To paint, a robot carries a brush on a frame of tubes. This is the plate that joins the frame to the robot.

Datum: the flange's face and centre.
- Robot flange, ISO 9409-1-160: 200 mm across, 100 mm recess 8 mm deep, six M10 threads on a 160 mm circle from 0°, a 10 mm dowel at 30° on the same circle that stands 10 mm out.
- Frame: two aluminium tubes of 22 mm, upright on the plate at 66 mm each side of the centre, on the 90° line. They will be welded in.
- The brush must return to the same place after the plate has been off.
- Nothing may stand above the plate beside the tubes, so that paint wipes off.
- Light load: brush drag of about 10 N. 300 a year.

The plate must weld to aluminium tubes and weigh little, so it is 6061-T6, turned to 196 mm, just inside the flange's edge. A 99.9 mm spigot, 6 mm high, centres it in the recess, and a reamed 10 mm hole on the dowel fixes its angle. Together they bring the brush back to its place.

Thickness comes from the screws. The M10 heads are sunk 10.5 mm, so they end below the surface, and 4.5 mm stays beneath them; that makes 15 mm. It is far more than the brush needs, but it also holds the tubes square.

The two 22 mm holes are reamed right through. At 66 mm from the centre they miss the spigot by 5 mm and keep 20 mm of metal to the nearest counterbore. The holes are drilled in a jig after turning.

The model, in build123d:

```python
"""Brush disc."""

import math
from dataclasses import dataclass, replace
from functools import cache
from build123d import *

STOCK = 3  # machining stock on castings
PILOT_PLAY = 0.1  # off the diameter of a spigot
LEAD = 0.5  # lead-in chamfer
PITCH = {3: 0.5, 4: 0.7, 5: 0.8, 6: 1, 8: 1.25, 10: 1.5, 12: 1.75, 14: 2, 16: 2, 20: 2.5, 24: 3}
CLEARANCE = {3: 3.4, 4: 4.5, 5: 5.5, 6: 6.6, 8: 9, 10: 11, 12: 13.5, 16: 17.5, 20: 22, 24: 25}
HEAD = {3: 5.5, 4: 7, 5: 8.5, 6: 10, 8: 13, 10: 16, 12: 18, 16: 24}
COUNTERBORE = {5: 10, 6: 11, 8: 15, 10: 18, 12: 20, 16: 26}
HEX_KEY = {3: 2.5, 4: 3, 5: 4, 6: 5, 8: 6, 10: 8, 12: 10, 16: 14}
SPANNER = {4: 7, 5: 8, 6: 10, 12: 18, 20: 30, 24: 36}
NUT_HEIGHT = {4: 3.2, 5: 4.7, 6: 5.2, 12: 10.8, 20: 18, 24: 21.5}
WASHER = {6: (6.4, 12), 10: (10.5, 20), 16: (17, 40)}
DRILL_POINT = 0.3  # of the diameter, at 118 degrees
CUT, KEEP = Mode.SUBTRACT, Mode.INTERSECT


def polar(radius, angle):
    return radius * math.cos(math.radians(angle)), radius * math.sin(math.radians(angle))


def ring(d, count, start=0):
    return tuple(polar(d / 2, start + 360 * k / count) for k in range(count))


def grid(xs, ys):
    return tuple((x, y) for x in xs for y in ys)


def row(count, pitch):
    return tuple((k - (count - 1) / 2) * pitch for k in range(count))


def rectangle(x0, x1, y0, y1, radius=0):
    return [(x0, y0, radius), (x1, y0, radius), (x1, y1, radius), (x0, y1, radius)]


def outline(corners):
    """A sketch through corners (x, y) or (x, y, radius)."""
    with BuildSketch() as sketch:
        Polygon(*[corner[:2] for corner in corners], align=None)
        for x, y, *radius in corners:
            if any(radius):
                fillet(sketch.vertices().sort_by_distance((x, y, 0))[0], radius[0])
    return sketch.sketch


def slab(shape, z0, z1, at=Plane.XY, mode=Mode.ADD, taper=0):
    """Extrudes corners or a sketch from z0 to z1 above a plane."""
    sketch = outline(shape) if isinstance(shape, list) else shape
    extrude(at.offset(z0) * sketch, z1 - z0, taper=taper, mode=mode)


def turned(profile, at=Plane.XY, mode=Mode.ADD):
    """Revolves corners (radius, z) about a plane's normal."""
    sketch = Plane(at.origin, x_dir=at.x_dir, z_dir=-at.y_dir) * outline(profile)
    revolve(sketch, Axis(at.origin, at.z_dir), mode=mode)


def disc(d, z0, z1, at=Plane.XY, mode=Mode.ADD, bore=0):
    turned(rectangle(bore / 2, d / 2, z0, z1), at, mode)


def steps(start, *lengths, way=1):
    """Corners of a turned outside (way 1) or bore (way -1) from z = start through (diameter, to z); edges are chamfered."""
    corners, z = [], start
    for k, (d, to) in enumerate(lengths):
        before = (d - lengths[k - 1][0]) * way / 2 if k else math.inf
        after = (d - lengths[k + 1][0]) * way / 2 if k + 1 < len(lengths) else math.inf
        corners += [(d / 2 - way * LEAD, z), (d / 2, z + LEAD)] if d and before > LEAD else [(d / 2, z)]
        corners += [(d / 2, to - LEAD), (d / 2 - way * LEAD, to)] if d and after > LEAD else [(d / 2, to)]
        z = to
    return corners


@dataclass(frozen=True)
class Round:
    """A turned shape from z = start: steps (diameter, to z) of its outside and of its bore."""

    start: float
    outside: tuple
    bore: tuple = ()

    @property
    def end(self):
        return self.outside[-1][1]

    def profile(self):
        return steps(self.start, *self.outside) + steps(self.start, *(self.bore or [(0, self.end)]), way=-1)[::-1]


class Placed:
    def moved(self, place):
        """The same feature, seen from the piece that its unit is mounted on."""
        return replace(self, at=Plane((place.location if isinstance(place, Plane) else place) * self.at.location))


@dataclass(frozen=True)
class Holes(Placed):
    """Holes into a face, full size to depth: drilled, tapped or reamed; head is a counterbore (d, depth), fine the pitch of a fine thread."""

    at: Plane
    spots: tuple
    d: float
    depth: float
    kind: str = "drill"
    head: tuple = ()
    fine: float = 0

    @property
    def pitch(self):
        return self.fine or PITCH[self.d]

    @property
    def drill(self):
        """Diameter and depth of the drill that comes first."""
        if self.kind == "tap":
            return round(self.d - self.pitch + 0.001, 1), self.depth + 3 * self.pitch
        if self.kind == "ream":
            return self.d - (0.5 if self.d > 13 else 0.2), self.depth + 2
        return self.d, self.depth

    def profile(self):
        core, deep = self.drill
        corners = [(0, STOCK + 1), (self.head[0] / 2, STOCK + 1), (self.head[0] / 2, -self.head[1]), (self.d / 2, -self.head[1])] if self.head else [(0, 1), (self.d / 2, 1)]
        if self.kind != "drill":
            corners += [(self.d / 2, -self.depth), (core / 2, -self.depth)]
        return corners + [(core / 2, -deep), (0, -deep - DRILL_POINT * core)]

    def threads(self):
        ends = [[tuple(self.at.from_local_coords((x, y, z))) for z in (0, -self.depth)] for x, y in self.spots]
        return [{"male": False, "d": self.d, "pitch": self.pitch, "from": a, "to": b} for a, b in ends]


@dataclass(frozen=True)
class Bolts(Placed):
    """Screws across a joint face that looks toward their heads, which bear grip above it, on a washer so thick, and are sunk so deep."""

    at: Plane
    spots: tuple
    d: int
    length: float
    grip: float
    sunk: float = 0
    washer: float = 0

    def clear(self):
        thick = self.grip - self.washer + self.sunk
        return Holes(self.at.offset(thick), self.spots, CLEARANCE[self.d], thick + 1, head=(COUNTERBORE[self.d] + 4 * bool(self.washer), self.sunk) if self.sunk else ())

    def tapped(self, through=0):
        return Holes(self.at, self.spots, self.d, (through or self.length - self.grip) + 2 * PITCH[self.d], "tap")

    def through(self, sheet):
        """Clearance holes in the sheet under the joint face, for nuts behind it."""
        return Holes(self.at, self.spots, CLEARANCE[self.d], sheet + 1)

    def nuts(self, frame, sheet):
        return [frame * self.at.location * Pos(x, y, -sheet - NUT_HEIGHT[self.d]) * make_nut(self.d) for x, y in self.spots]

    def washers(self, *frames):
        return [frame * self.at.location * Pos(x, y, self.grip - self.washer) * make_ring(*WASHER[self.d], self.washer) for frame in frames for x, y in self.spots]

    def screws(self, *frames):
        return [frame * self.at.location * Pos(x, y, self.grip) * make_screw(self.d, self.length) for frame in frames for x, y in self.spots]


def machine(*features):
    """Cuts seats and patterns of holes."""
    for feature in features:
        with BuildPart(mode=Mode.PRIVATE) as tool:
            turned(feature.profile())
        with Locations(*[feature.at.location * Pos(x, y) for x, y in feature.spots]):
            add(tool.part, mode=CUT)


def hexagon(across):
    return list(ring(across / math.cos(math.pi / 6), 6))


@cache
def make_screw(d, length):
    with BuildPart() as part:
        turned([(0, -length), (d / 2 - 0.6, -length), (d / 2, 0.6 - length), (d / 2, 0), (HEAD[d] / 2, 0), (HEAD[d] / 2, 0.9 * d), (HEAD[d] / 2 - 0.09 * d, d), (0, d)])
        slab(hexagon(HEX_KEY[d]), 0.45 * d, d, mode=CUT)
    return part.part


def hex_head(across, height, bore=0):
    corner = across * 0.58
    slab(hexagon(across), 0, height)
    turned([(bore / 2, 0), (across / 2 - 0.1, 0), (corner, corner / 10), (corner, height - corner / 10), (across / 2 - 0.1, height), (bore / 2, height)], mode=KEEP)


@cache
def make_nut(d):
    with BuildPart() as part:
        hex_head(SPANNER[d], NUT_HEIGHT[d], d)
    return part.part


@cache
def make_ring(bore, d, width):
    """A washer, a bush or a length of tube."""
    with BuildPart() as part:
        disc(d, 0, width, bore=bore)
    return part.part


TOOL_DISC = 15
TOOL_BOLTS = Bolts(Plane.XY, ring(160, 6), 10, 20, 4.5, TOOL_DISC - 4.5)
TOOL_PIN = Holes(Plane.XY, (polar(80, 30),), 10, 12, "ream")
TOOL_D = 196
POST_D = 22
POST_Y = 66
POST_HOLES = Holes(Plane.XY.offset(TOOL_DISC), grid([0], row(2, 2 * POST_Y)), POST_D, TOOL_DISC + 1, "ream")
DISC_PIN = replace(TOOL_PIN, at=Plane.XY.offset(TOOL_DISC), depth=TOOL_DISC + 1)
BRUSH_DISC = Round(-6, ((100 - PILOT_PLAY, 0), (TOOL_D, TOOL_DISC)))

with BuildPart() as part:
    turned(BRUSH_DISC.profile())
    machine(TOOL_BOLTS.clear(), POST_HOLES, DISC_PIN)

result = part.part
```
